When a robot's shoulder or elbow overruns its range, this part takes the blow between the two links. It stands in a bore 18 mm across and 22 mm deep, with an M6 thread in the floor that is good for 13 mm. One such seat is in ductile iron, the other in aluminium. A urethane sleeve, 17.6 mm inside, 22 mm outside and 24 mm long, is pressed over the end that projects from the seat. The worst blow is the shoulder drive's peak torque of 1,500 N m on a 72 mm lever: 21 kN sideways, centred 15.5 mm from the seat's mouth. Nothing may stand out past the sleeve's end. Yearly need: 600.

Bending at the seat's mouth decides the steel. The moment is 21 kN × 15.5 mm = 325 N m. An 18 mm bush with a 6.5 mm bore has a section modulus of 563 mm³, so the stress is about 580 MPa. Plain carbon steel would stay bent. Heat-treated 42CrMo4 of this size yields at around 750 MPa, so the bush is turned from that bar.

It is 46 mm long: 22 mm in the seat and 24 mm under the sleeve. At 17.96 mm diameter it slides into the bore, whose wall takes the blow; the screw only keeps the bush in.

The screw's head sits in an 11 mm counterbore, 7 mm deep, at the free end. There the bending moment is small, and the 6 mm head lies 1 mm below the end. An M6 × 50 screw then reaches 11 mm into the thread.

CAD program (FreeCAD, mm):

```python
"""Stop bush."""

import FreeCAD as App
import Part
from FreeCAD import Vector

LEAD_IN = 0.5
PLAY = 0.04  # off the diameter of a pilot
COUNTERBORE = {3: 6.5, 4: 8, 5: 10, 6: 11, 8: 15, 10: 18, 12: 20}


def turned(profile):
    """Revolves (radius, height) points about z."""
    points = [Vector(r, 0, z) for r, z in profile]
    face = Part.Face(Part.makePolygon(points + points[:1]))
    return face.revolve(Vector(0, 0, 0), Vector(0, 0, 1), 360)


STOP_D = 18
STOP_SUNK = 22
STOP_PROUD = 24
STOP_SCREW_SEAT = STOP_PROUD - 7


def make_stop_bush():
    outer = (STOP_D - PLAY) / 2
    bore = 6.5 / 2
    head = COUNTERBORE[6] / 2
    return turned([
        # outside, from the low end up
        (outer - LEAD_IN, -STOP_SUNK),
        (outer, -STOP_SUNK + LEAD_IN),
        (outer, STOP_PROUD - LEAD_IN),
        (outer - LEAD_IN, STOP_PROUD),
        # bore, from the top down
        (head + LEAD_IN, STOP_PROUD),
        (head, STOP_PROUD - LEAD_IN),
        (head, STOP_SCREW_SEAT),
        (bore + LEAD_IN, STOP_SCREW_SEAT),
        (bore, STOP_SCREW_SEAT - LEAD_IN),
        (bore, -STOP_SUNK + LEAD_IN),
        (bore + LEAD_IN, -STOP_SUNK),
    ])


result = make_stop_bush()
Part.show(result)
```
